Needed: 1,200 a year of a short rail that closes the end of a serving cart's tray, holds the edge of its floor and braces two legs across the cart. The same rail serves every tray end.

Datum: the floor panel's end edge, at its top face and mid-width; outward and up are positive.

- The legs' flat side faces are 412 mm apart and square to the rail.
- Each leg takes two 6 x 40 mm dowels, 20 mm deep, 6 mm outward of the datum, at heights of -9 and +15 mm.
- The panel's edge is a tongue 5 mm thick, from 0 down to -5, and full thickness begins 6 mm in from the edge. The panel is pushed in squarely and glued, and the joint must hold a spill.
- Glasses need a rim at least 20 mm above the panel.
- People push here: 150 N at the middle, horizontally. A caught wheel puts 18 N·m on each end joint, in the upright plane across the cart.
- Heated rooms; the rail is in full view.

Both ends meet flat, square faces, so a plain saw cut does, with blind dowel holes bored in a jig. I use moulded mahogany, 18 x 40 mm and 412 mm long, with its edges rounded to 2 mm. A 150 N push at the middle gives 15.5 N·m and about 8 MPa.

The groove is 5.2 mm wide and 6 deep. The tongue enters 5 mm, with 0.2 mm for glue and 1 mm of play at the bottom. Above the panel 24 mm of rail remains as the rim.

The dowel holes are 6 mm wide and 21 deep, which leaves 1 mm at the bottom for glue. They lie 7 mm from the outer face, so 3.4 mm of wood separates the lower hole from the groove. Their 24 mm spacing turns 18 N·m into a pull of 750 N on one dowel, or about 2 MPa on its glue face.

CAD program (OpenSCAD, mm):

```openscad
// End rail, drawn about its own middle, with outward toward -Y.
//
// The brief's datum, the panel's end edge at its top face, lies at Y = 4, Z = -4.

$fn = 96;

width = 476;
leg_thick = 32;
rail_high = 40;
rail_thick = 18;
rail_round = 2;
lip = 10;  // under the panel
panel_thick = 6;  // the sheet comes 5.4 to 6.4 thick
tongue_thick = 5;  // gauged from the panel's top face
groove_deep = 6;
fit = 0.2;  // room for glue at the panel's tongue
dowel_d = 6;
dowel_long = 40;
dowel_in_leg = 20;
dowel_end_room = 1;
dowel_inset = 7;  // from the rail's outer face
dowel_heights = [7, 31];  // above the rail's lower edge
end_rail_long = width - 2 * leg_thick;
rebate_deep = panel_thick - tongue_thick;
groove_wide = tongue_thick + fit;
groove_z = lip + rebate_deep + groove_wide / 2;
eps = 0.01;

// X along the grain, the groove toward +Y.
module rail_section() {
    difference() {
        offset(r = rail_round)
            offset(delta = -rail_round)
                square([rail_thick, rail_high], center = true);
        translate([rail_thick / 2 - groove_deep, groove_z - rail_high / 2 - groove_wide / 2])
            square([groove_deep + eps, groove_wide]);
    }
}

rail_holes = [for (z = dowel_heights) [dowel_inset - rail_thick / 2, z - rail_high / 2]];
rail_hole_deep = dowel_long - dowel_in_leg + dowel_end_room;

module rail() {
    difference() {
        rotate([90, 0, 90])
            linear_extrude(height = end_rail_long, center = true)
                rail_section();
        for (end = [-1, 1], p = rail_holes)
            translate([end * end_rail_long / 2, p[0], p[1]])
                rotate([0, -end * 90, 0])
                    translate([0, 0, -eps])
                        cylinder(d = dowel_d, h = rail_hole_deep + eps);
    }
}

rail();
```
